Two 6 mm steel plates of a switch mechanism must stand 35 mm apart, with a cam running between them on 0.8 mm of total end play. Four of these parts hold that distance. 400 a year.

- Both plates have reamed 11.5 mm holes at the four places, which must line up.
- In one plate, a longer distance piece enters the same hole from the far side, 2.8 mm deep.
- An M8 screw runs through plates and distance pieces and clamps them with about 16 kN.
- The gear motor's 75 N m adds about 150 N sideways on each part.
- The cam's rim passes 34.8 mm from the part's axis.
- Indoors, lightly greased surroundings.

The job is to hold distance and position at once, so each end has a shoulder and a spigot.

The shoulders are 35 mm apart, and that one turned length sets the cam's play. The spigots are 11.44 mm across, a close fit in the 11.5 holes, so they locate the plates and the screw doesn't have to. They are 2.8 mm long: two that meet in one 6 mm plate take 5.6 and can't touch, so the shoulders always seat.

I turn it from steel tube, 16 mm outside, with a 9 mm bore that clears the M8 screw. The clamp load bears on the ring between 11.5 and 16 mm, 97 mm², at 165 MPa. That is below S235's yield of 235. At a radius of 8 mm it stays well clear of the cam.

Both ends are alike, so it can't go in the wrong way round. It is zinc plated.

The model, in CadQuery:

```python
"""Short pillar."""

import cadquery as cq

PLAY = 0.2
RUNNING, LEAD_IN = 0.06, 0.5  # clearance of running fits, and the chamfer at a fit's mouth
PLATE_T = 6
HAND_X = -177
MITRE_BACK = 48
FLANGE_T = 3.6
B_FACE = HAND_X - MITRE_BACK - FLANGE_T - 2 * PLAY
C_FACE = -270
PILLAR_D = 16
PILLAR_BORE = 9
SPIGOT_D = 11.5
SPIGOT_L = 2.8
SHORT_PILLAR = B_FACE - PLATE_T - C_FACE


def spigot(pillar, end):
    """A pillar's end that stands in a plate's reamed hole."""
    return (
        pillar.faces(end).workplane()
        .circle((SPIGOT_D - RUNNING) / 2).extrude(SPIGOT_L)
        .faces(end).edges().chamfer(LEAD_IN)
    )


pillar = cq.Workplane("XY").circle(PILLAR_D / 2).extrude(SHORT_PILLAR)
pillar = spigot(pillar, "<Z")
pillar = spigot(pillar, ">Z")

result = pillar.faces(">Z").workplane().hole(PILLAR_BORE)
```
